The cylinder of a cryocooler holds helium and guides a displacer with 87 mm seals. It links the crankcase, at room temperature, to a copper sleeve at 77 K, and should leak little heat. Heights are from the crankcase deck:

- 0: an 86.9 mm spigot enters the bore by 6 mm. A face O-ring seals between 91 and 97.6 mm diameter. A clamp ring holds the cylinder down; it has a 102.1 mm hole above a 108.1 × 3 mm recess.
- 67 to 74 mm: port flange, 96 mm bore, slid on from the cold end.
- 156 mm: ledge of the copper sleeve, whose bore is 90.1 mm above it and 92.5 mm for 5 mm below.
- 216 mm: end cap, 90 mm outside, with an 88.5 × 0.6 mm recess.

Pressure is 26 bar with a factor of 1.5 on yield. Beyond the port flange the outside is in vacuum at 10⁻⁸ mbar. We need 400 a year.

Strength asks for a thick wall and heat leak for a thin one, so the wall changes along the length. It is turned from 304L hollow bar, which welds well and conducts poorly.

Between port flange and copper the wall is 1.5 mm. Hoop stress is 2.6 × 43.5 / 1.5 = 75 MPa against 170 MPa yield. Heat leak is 417 mm² / 77 mm × 2.75 W/mm = 15 W.

Below the port flange the wall is 7.5 mm, which gives that flange a 3 mm shoulder to sit on. A 108 × 3 mm brim lies under the clamp ring, so pressure pulls on solid metal and not on a weld.

A 92 mm ring with a 1 mm land holds the copper at its height during brazing. At the cold end an 88.4 × 0.6 mm register centres the cap and melts into its weld. The warm mouth opens to 88.4 mm over 2 mm, so the displacer's seals enter unharmed. The bore is honed after joining.

The part in FreeCAD (millimetres):

```python
"""Cylinder."""

import FreeCAD as App
import Part
from FreeCAD import Vector

BORE, CYLINDER_D, WARM_D = 87, 90, 102
DECK_Z = 139
VACUUM_Z = 206
COPPER_Z = 290
CAP_Z = 367
VACUUM_T = 13
VACUUM_SEAT_D = 96
RECESS_DEPTH = 6
WELD_PLAY, BRIM_D, BRIM_T = 0.1, 108, 3
SKIRT_L = 12
REGISTER_D = 88.4
REGISTER_L = 0.6
STOP_D, STOP_DEPTH, STOP_LAND, STOP_RAMP = 92, 5, 1, 3.5  # the copper's seat
CYLINDER_L, STOP_Z = CAP_Z - SKIRT_L - DECK_Z, COPPER_Z + STOP_DEPTH - DECK_Z

shoulder, land = VACUUM_Z - DECK_Z, STOP_Z - STOP_LAND
seat_d, seat_top = VACUUM_SEAT_D - WELD_PLAY, shoulder + VACUUM_T - RECESS_DEPTH
top = CYLINDER_L + REGISTER_L

# diameter and height, up the outside and down the bore
profile = [
    (BRIM_D, 0),  # bears the pressure against the clamp ring, and takes the O-ring
    (BRIM_D, BRIM_T),
    (WARM_D, BRIM_T),
    (WARM_D, shoulder),
    (seat_d, shoulder),
    (seat_d, seat_top),
    (CYLINDER_D, seat_top),
    (CYLINDER_D, land - STOP_RAMP),
    (STOP_D, land),
    (STOP_D, STOP_Z),  # the copper rests here in the furnace
    (CYLINDER_D, STOP_Z),
    (CYLINDER_D, CYLINDER_L),
    (REGISTER_D, CYLINDER_L),  # centres the end cap, and melts into its weld
    (REGISTER_D, top),
    (BORE, top),
    (BORE, 2),  # lead-in for the displacer's seal
    (BORE + 1.4, 0),
]
points = [Vector(d / 2, 0, z) for d, z in profile]
face = Part.Face(Part.makePolygon(points + points[:1]))

result = face.revolve(Vector(0, 0, 0), Vector(0, 0, 1), 360)
Part.show(result)
```
